Our construction kit needs a cross-beam under the controller's plastic tray. It also sets the distance between the frame's two rails, so its holes matter.

Measure from the beam's middle, y along it. The rails pass underneath at right angles. M4 x 20 screws come up through them at y -12 and y +36 mm, two at each place, 16 mm apart. The nuts go on top, and the screws reach 12 mm above the rails.

The tray's end walls hang down over the beam's ends, with 96 mm between their inner faces. Each is 2 mm thick and is held by two M4 x 8 screws, driven along the beam 16 mm apart at its mid-height.

It carries about 125 g, and a thumb that presses plugs home. The kit has two stock sections: 24 x 8 mm with two 3.3 mm screw ports 16 mm apart at mid-height, and 24 x 24 mm with four on a 16 mm square. Two thousand a year.

The 24 x 8 mm section already has what this beam needs. Its two ports lie just where the tray's screws arrive, so the beam is a sawn length of 6063 extrusion and needs no die of its own. It is 96 mm long, to fill the space between the tray's walls.

The ports are tapped M4 to a depth of 7.5 mm. An M4 x 8 screw through the 2 mm wall goes in 6 mm and doesn't reach the thread's end.

Holes of 4.1 mm run on the 8 mm grid, in two rows 16 mm apart. The rails' screws use those at -12 and +36 mm. The rows cross the ports, so there are ten pairs and not twelve: a pair at ±44 mm would cut through the threads. The last holes, at ±36 mm, end 2.4 mm short of them.

Drilling the rail holes in one piece fixes the rails' spacing. The beam is tumbled and anodised orange like the frame.

CAD program (CadQuery, mm):

```python
"""Tray beam. It lies along x here: the brief's y is the program's x."""

from math import radians, tan
import cadquery as cq

GRID = 8
HOLE = 4.1
M4 = 4
M4_CORE = 3.3
BEAM_W, BEAM_H = 24, 8
GROOVE, LIP, LIP_R = 0.8, 0.8, 0.3  # the roller groove in each side, and the lips beside it
SLOT_MOUTH, SLOT_LIP = 4.6, 1.6  # the slot takes an ISO 4032 M4 nut
SLOT_W, SLOT_NUT, SLOT_DEPTH = 7.3, 3.4, 6.7
PORT_WALL_D, PORT_MOUTH = 5.9, 80  # the screw port's lips are blunt
TRAY_BEAM_L, TRAY_BEAM_HOLES, TRAY_BEAM_THREAD = 96, 10, 7.5


def nut_slot(top, length):
    """The slot for M4 nuts, open at the height top."""
    mouth, wide = SLOT_MOUTH / 2, SLOT_W / 2
    half = [(mouth + 0.5, top), (mouth, top - 0.7), (mouth, top - SLOT_LIP), (wide, top - SLOT_LIP),
            (wide, top - SLOT_LIP - SLOT_NUT), (mouth, top - SLOT_LIP - SLOT_NUT), (mouth, top - SLOT_DEPTH)]
    points = half[::-1] + [(-u, v) for u, v in half]
    return cq.Workplane("YZ").polyline(points).close().extrude(length / 2, both=True)


def roller_groove(height, length):
    side, mouth = BEAM_W / 2, BEAM_H / 2 - LIP
    return (
        cq.Workplane("YZ")
        .polyline([(side, height - mouth), (side, height + mouth),
                   (side - GROOVE, height + mouth - GROOVE), (side - GROOVE, height - mouth + GROOVE)])
        .close()
        .extrude(length / 2, both=True)
    )


def screw_port(length):
    """The screw port opens into the chamber between two lips."""
    chamber = (
        cq.Workplane("YZ")
        .polyline([(3.4, -2.8), (6.6, -2.8), (6.6, 2.8), (4.8, 2.8), (4.8, -2), (3.4, -2)])
        .close()
        .extrude(length / 2, both=True)
    )
    wall = cq.Workplane("YZ").center(GRID, 0).circle(PORT_WALL_D / 2).extrude(length / 2, both=True)
    core = cq.Workplane("YZ").center(GRID, 0).circle(M4_CORE / 2).extrude(length / 2, both=True)
    reach = PORT_WALL_D / 2 + 0.1  # just past the wall, inside the chamber
    rise = reach * tan(radians(PORT_MOUTH / 2))
    mouth = (
        cq.Workplane("YZ")
        .polyline([(GRID, 0), (GRID - reach, rise), (GRID - reach, -rise)])
        .close()
        .extrude(length / 2, both=True)
    )
    return chamber.cut(wall).union(core).union(mouth)


def flat_beam(length, holes):
    groove = roller_groove(0, length)
    port = screw_port(length)
    bores = (
        cq.Workplane("XY")
        .rarray(GRID, 2 * GRID, holes, 2)
        .circle(HOLE / 2)
        .extrude(BEAM_H / 2, both=True)
    )
    return (
        cq.Workplane("XY")
        .box(length, BEAM_W, BEAM_H)
        .edges("|X")
        .fillet(LIP_R)
        .cut(nut_slot(BEAM_H / 2, length))
        .cut(groove)
        .cut(groove.mirror("XZ"))
        .cut(port)
        .cut(port.mirror("XZ"))
        .cut(bores)
    )


# the screw ports are tapped M4
threads = (
    cq.Workplane("YZ", origin=(TRAY_BEAM_L / 2 - TRAY_BEAM_THREAD, 0, 0))
    .pushPoints([(-GRID, 0), (GRID, 0)])
    .circle(M4 / 2)
    .extrude(TRAY_BEAM_THREAD)
)

result = flat_beam(TRAY_BEAM_L, TRAY_BEAM_HOLES).cut(threads).cut(threads.mirror("YZ"))
```
